Two upright plates, inner faces 20 mm apart, form a quadcopter's nose. They carry the tilting camera cradle and guard the pilot's camera. Positions are (forward of frame centre, above floor), in mm.

- Cradle bushings, 7.56 across: (25.5, 72.5), (66, 72.5). The cradle starts 5 outside the inner faces.
- Pilot's camera, M2: (82.3, 55.8). Wider ones add a screw 5.5 away.
- Main plate, 56 to 59 high: slotted from 34 forward, whole behind. Stack screw heads on it, centred 15.25 forward: domed, 5.7 across, 1.65 high at the crown and 0.25 at the rim, starting 2.4 outside the inner faces.
- Belly plate, 9 to 12 high: full width up to 21.5.
- Top plate, 67 to 70 high: its slot ends at 5.1.
- M3 cross-ties: (15, 64.5), (17, 4.5), (49.5, 4.5).
- Bracket, M2: (40.5, 51.5). Cover peg, 3 across: (30, 43).
- Boards: clear behind 23.5, from 18 to 56 high.

A hard stop puts 74 N on each plate through the bushings. Outdoor use; 600 a year.

Everything this plate holds lies in one plane, so it is a flat profile routed from 2.5 mm phenolic laminate. That leaves 2.5 mm outside it for the bushing flanges.

The main and belly plates slide into slots 3.2 mm high that open backwards, so the plate pushes on from the front. A tongue runs back under the top plate and ends in a tab. In a hard stop the tab meets the end of its slot after 0.1 mm, and the load goes straight into the deck.

The bushing holes are 7.5 mm, for a press fit, with 3 mm of laminate round them in two rounded lobes. The front edge reaches 11 mm ahead of the pilot's camera screw. An arc slot at 5.5 mm takes the second screw of wider cameras.

Slot corners have 1.1 mm reliefs. The one beside the tab is the weak spot: I estimate 114 MPa there, against about 120 MPa, so it needs a test.

The model, in build123d:

```python
"""Nose plate. x points backward from the frame's centre, so forward is -x; y points up from the floor."""

from build123d import *

PLATE_T = 3
SIDE_T = 2.5
ARM_T = 8
M3_CLEAR = 3.2
M2_CLEAR = 2.2
SLOT_PLAY = 0.2  # a plate in its slot; sheet is within 0.1 of its thickness
RELIEF_R = 1.1  # cutter relief in the corners of a slot
STRAP_SLOT = (21, 2.5)  # for 20 mm straps
BELLY_Z = 9
CROSSBAR_Z = BELLY_Z + PLATE_T
MAIN_Z = 56
ARM_Z = MAIN_Z + PLATE_T
TOP_Z = ARM_Z + ARM_T
DECK_Z = TOP_Z + PLATE_T
HALVING_Y = 34  # here the slots of main plate and side plate butt
BAY_Y, BAY_FLOOR_Z = 23.5, 18  # the bay takes boards of 46 x 44, which drop off their posts and leave sideways
TOE_Y, TOE_Z = 11.5, 17
TONGUE_Z = TOP_Z - SLOT_PLAY / 2  # each side plate ends in a tongue under the top plate
TONGUE_LIFT, TONGUE_Y = 0.8, 19  # the tongue passes over the rim of a stack screw's head
TAB_L, TAB_Z = 5, DECK_Z - 0.3  # its tab stands in the top plate, and ties nose and tail to the arm deck
BELLY_KEY_Y = 21.5
KEEL_Z = 4.5
KEEL_END_Y, LINK_Y = 49.5, 17
LINK_BAR_Z = 4
KEEL_SLOT = (34.5, 5.2)
KEEL_WINDOW = [(35, 13, 1.5), (45.8, 13, 1.5), (41.3, 35.5, 1.5)]
BRACKET_SIDE_Y = 40.5
BRACKET_SIDE_Z = 51.5
HOOK_STANDOFF = (-15, 64.5)
PIVOT_Y, PIVOT_Z = -25.5, 72.5
CLAMP_R = 40.5
CLAMP_Y = PIVOT_Y - CLAMP_R
INDEX, INDEX_D = (-74.5, 71.5), 1.5  # the mark that the tilt scale is read against
BUSH_HOLE = 7.5
NOSE_EDGE = [(-55.8, 0, 6), (-69.8, 42.2, 18), (-88, 42.7, 1), (-93.6, 49, 12), (-93.6, 63.3, 11), (-79, 70.8, 20), (-64.3, 83.8, 7),
             (-54, 64.5, 5), (-35, 64.5, 3), (-31.5, 79.3, 6), (-22, 79.3, 6), (-11.5, TONGUE_Z, 1.5)]
NOSE_WINDOW = [(-61, 47.5, 1.5), (-53.2, 19.5, 1.3), (-47.5, 47.5, 1.5)]
NOSE_SLOT = [(-69, 55.3, 1.5), (-50.3, 53.5, 2), (-50.3, 58.7, 2), (-69, 58.7, 1.5)]
FPV_Y = -82.3
FPV_Z = 55.8
FPV_SLOT_R, FPV_SLOT_ANGLES = 5.5, (225, 265)
FPV_SPARE_D, FPV_SPARE_R, FPV_SPARE_ANGLE = 2, 5, 150  # these holes and the arc slot serve cameras that fill the 20 mm between the plates
SHROUD_PEG = (30, 43)


def outline(corners):
    """A face through corners (x, y, radius), each rounded by its radius."""
    with BuildSketch(mode=Mode.PRIVATE) as face:
        with BuildLine():
            FilletPolyline([c[:2] for c in corners], radius=[c[2] for c in corners], close=True)
        make_face()
    return face.sketch


def side_plate(way, edge):
    """What nose plate (way -1) and tail plate (way 1) share: the tongue, the bay's edge, two keying slots and the keel.
    The upper edge of each slot bears on its plate."""
    tip, sole = SLOT_PLAY / 4, ARM_Z + TONGUE_LIFT
    tongue = [(TAB_L, TONGUE_Z, 0), (TAB_L, TAB_Z, 0.6), (tip, TAB_Z, 0.6), (tip, sole, 1), (TONGUE_Y, sole, 2), (TONGUE_Y + 2, ARM_Z, 2)]
    bay = [(HALVING_Y, ARM_Z, 0), (HALVING_Y, MAIN_Z - SLOT_PLAY, 0), (BAY_Y, MAIN_Z - SLOT_PLAY, 1), (BAY_Y, BAY_FLOOR_Z, 4),
           (TOE_Y, TOE_Z, 2), (TOE_Y, CROSSBAR_Z, 1), (BELLY_KEY_Y, CROSSBAR_Z, 0), (BELLY_KEY_Y, BELLY_Z - SLOT_PLAY, 0),
           (TOE_Y, BELLY_Z - SLOT_PLAY, 1), (TOE_Y, LINK_BAR_Z + 1, 2), (LINK_Y - 2, 0, KEEL_Z)]
    with BuildSketch(mode=Mode.PRIVATE) as side:
        add(outline(edge + [(way * y, z, r) for y, z, r in tongue + bay]))
        for y, z in ((HALVING_Y, MAIN_Z), (BELLY_KEY_Y, BELLY_Z)):
            with Locations((way * (y - RELIEF_R), z - SLOT_PLAY), (way * (y - RELIEF_R), z + PLATE_T)):
                Circle(RELIEF_R, mode=Mode.SUBTRACT)
        with Locations((way * (TAB_L + RELIEF_R), TONGUE_Z)):
            Circle(RELIEF_R, mode=Mode.SUBTRACT)
        add(outline([(way * y, z, r) for y, z, r in KEEL_WINDOW]), mode=Mode.SUBTRACT)
        with Locations((way * KEEL_SLOT[0], KEEL_SLOT[1])):
            SlotOverall(*STRAP_SLOT, mode=Mode.SUBTRACT)
        with Locations((way * KEEL_END_Y, KEEL_Z), (way * LINK_Y, KEEL_Z), (way * SHROUD_PEG[0], SHROUD_PEG[1])):
            Circle(M3_CLEAR / 2, mode=Mode.SUBTRACT)
        with Locations((way * BRACKET_SIDE_Y, BRACKET_SIDE_Z)):
            Circle(M2_CLEAR / 2, mode=Mode.SUBTRACT)
    return side.sketch


with BuildPart() as plate:
    extrude(side_plate(-1, NOSE_EDGE), SIDE_T)
    with BuildSketch():
        add(outline(NOSE_WINDOW))
        add(outline(NOSE_SLOT))
        SlotArc(Edge.make_circle(FPV_SLOT_R, Plane((FPV_Y, FPV_Z, 0)), *FPV_SLOT_ANGLES), M2_CLEAR)
    extrude(amount=SIDE_T, mode=Mode.SUBTRACT)
    with Locations((PIVOT_Y, PIVOT_Z), (CLAMP_Y, PIVOT_Z)):
        Hole(BUSH_HOLE / 2)
    with Locations(HOOK_STANDOFF):
        Hole(M3_CLEAR / 2)
    with Locations(INDEX):
        Hole(INDEX_D / 2)
    with Locations((FPV_Y, FPV_Z)):
        Hole(M2_CLEAR / 2)
        with PolarLocations(FPV_SPARE_R, 2, FPV_SPARE_ANGLE):
            Hole(FPV_SPARE_D / 2)

result = plate.part
```
